We need the closing piece for a liquid-filled temperature capsule, 500,000 a year. Heights run from its outer face into the capsule.

The capsule's steel cup has a mouth 31.3 mm inside. Its open edge is at 4, flared over the first 0.8 mm, and a step at 9.5 is there to locate this piece. The two are soldered, and the joint must stay tight for life at 15 bar.

In the middle stands a bronze bellows, 10.4 mm inside, with a 16.6 mm flange that is soldered to this piece on the liquid side. A rod 10 mm thick passes through into the bellows and moves to and fro.

The liquid goes in through this piece under vacuum, after soldering. The hole is then closed cold, with a hard 2.5 mm ball pressed in from outside.

Solder holds best in a long lap, so this is a dish and not a flat disc. Its rim is 9.5 mm high and runs into the cup until it meets the step, which leaves about 4.7 mm of overlap beyond the flare. Outside it measures 31.2 mm, for a solder gap of 0.05 mm a side.

It is DC01 steel, drawn in one stroke and tinned. The floor is flat to take the bellows, so it needs more thickness than a crowned end: at 1.2 mm and 15 bar, a clamped disc of 14.4 mm radius sees about 160 MPa at its edge. DC01 can yield from 140 MPa, but no liquid presses on the hole in the middle: a ring clamped at 14.4 mm and free at 5.2 mm sees about 137 MPa. That holds, with little to spare.

The centre is pierced to 10.4 mm, level with the bellows' bore. The fill hole lies 10.5 mm from the axis, in the flat ring between the bellows' flange at 8.3 mm and the start of the corner at 12 mm. It is 2.4 mm wide, 0.1 mm under the ball, and its edge keeps clear of both.

The model, in CadQuery:

```python
"""Sensor plate."""

import cadquery as cq

CUP_T = 0.8
MOUTH_R = 16.45
PLATE_T = 1.2
PLATE_H = 9.5
PLATE_ROUND = 3.6
SOLDER_GAP = 0.05
BELLOWS_IN = 5.2
FILL_AT = 10.5
FILL_D = 2.4


def plate_form(depth, grow=0):
    """The sensor plate's outside, standing on its floor at z = 0; grown by so much all round."""
    return (
        cq.Workplane("XY")
        .workplane(offset=-grow)
        .circle(MOUTH_R - CUP_T - SOLDER_GAP + grow)
        .extrude(depth + grow)
        .faces("<Z")
        .edges()
        .fillet(PLATE_ROUND + grow)
    )


plate = (
    plate_form(PLATE_H)
    .cut(plate_form(PLATE_H, -PLATE_T))
    .faces(">Z")
    .workplane(origin=(0, 0, PLATE_H))
    .hole(2 * BELLOWS_IN)
    .pushPoints([(FILL_AT, 0)])
    .hole(FILL_D)
)

result = plate
```
